A magnet coil for 220 V DC is wound on this part, which then stays inside it and insulates it from an earthed steel core.

- The core is 40 mm in diameter and must slide in at assembly.
- At each end of the winding lies an insulating washer, 2 mm thick and 74 mm across with a 45 mm bore, fitted after winding. The washers' inner faces are 164.9 mm apart.
- Varnished glass tape wraps the winding, ends included, and makes the coil 118 mm across. At each end 1.2 mm of tape lies between the wire and the washer.
- Beyond one washer is the steel pole cap, 48 mm across. Beyond the other is a soft ring that presses the whole coil toward the cap.
- The former must bear the pressure of 22,000 turns of 0.425 mm wire and the varnishing of the coil.
- The winding gives off up to 73 W, and switching it off causes voltage peaks.
- Radial room taken here is lost to copper.
- Quantity: 1,500 a year.

The former must separate a live winding from earthed steel while taking little room from the copper. Phenolic laminate tube insulates, keeps its shape when warm and is stiff enough to wind on. It is sold as tube, so sawing to length is the only work.

The bore is 40.5 mm, which lets the 40 mm core slide in with 0.25 mm all round. The wall is 2 mm, giving an outside diameter of 44.5 mm. That passes through the washers' 45 mm bores.

The length is 164.9 + 2 × 2 = 168.9 mm, so the tube runs through both washers and ends flush with their outer faces. If it stopped at their inner faces, the gap between washer and core would open straight onto the end of the winding. Now the path from the wire to the core at the soft ring has to go round the end of the tube.

At the other end the tube gives no such detour. The cap is earthed too, and covers the 0.25 mm gap between tube and washer. The path there is only 1.2 mm past the tape and 2 mm through the washer, 3.2 mm in all. That is too short to leave open to dust and damp at 220 V, so the tape must lie close against the tube and varnish must fill the joint between them.

There are no flanges. Removable ones on the winding mandrel hold the turns until the tape does, and the washers then cover only the inner part of each end.

The part in FreeCAD (millimetres):

```python
"""Coil former. It parts the winding from the earthed core, and runs on through both cheeks."""

import FreeCAD as App
import Part
from FreeCAD import Vector

YOKE_T = 8
WEB_H = 270
PIVOT_Z = 86
TAIL_DROP = 10
SHIM_T = 0.5
CORE_D = 40
CAP_T = 10
CHEEK_T = 2
CUSHION_FITTED = 6.6
POLE_Z = PIVOT_Z - TAIL_DROP + SHIM_T
CORE_L = WEB_H - YOKE_T - POLE_Z - CAP_T
COIL_L = CORE_L - 2 * CHEEK_T - CUSHION_FITTED
FORMER_D = 44.5
FORMER_BORE = CORE_D + 0.5
d = FORMER_D
bore = FORMER_BORE
length = COIL_L + 2 * CHEEK_T

p = Part.makeCylinder(d / 2, length)
p = p.cut(Part.makeCylinder(bore / 2, length + 2, Vector(0, 0, -1)))

result = p
Part.show(result)
```
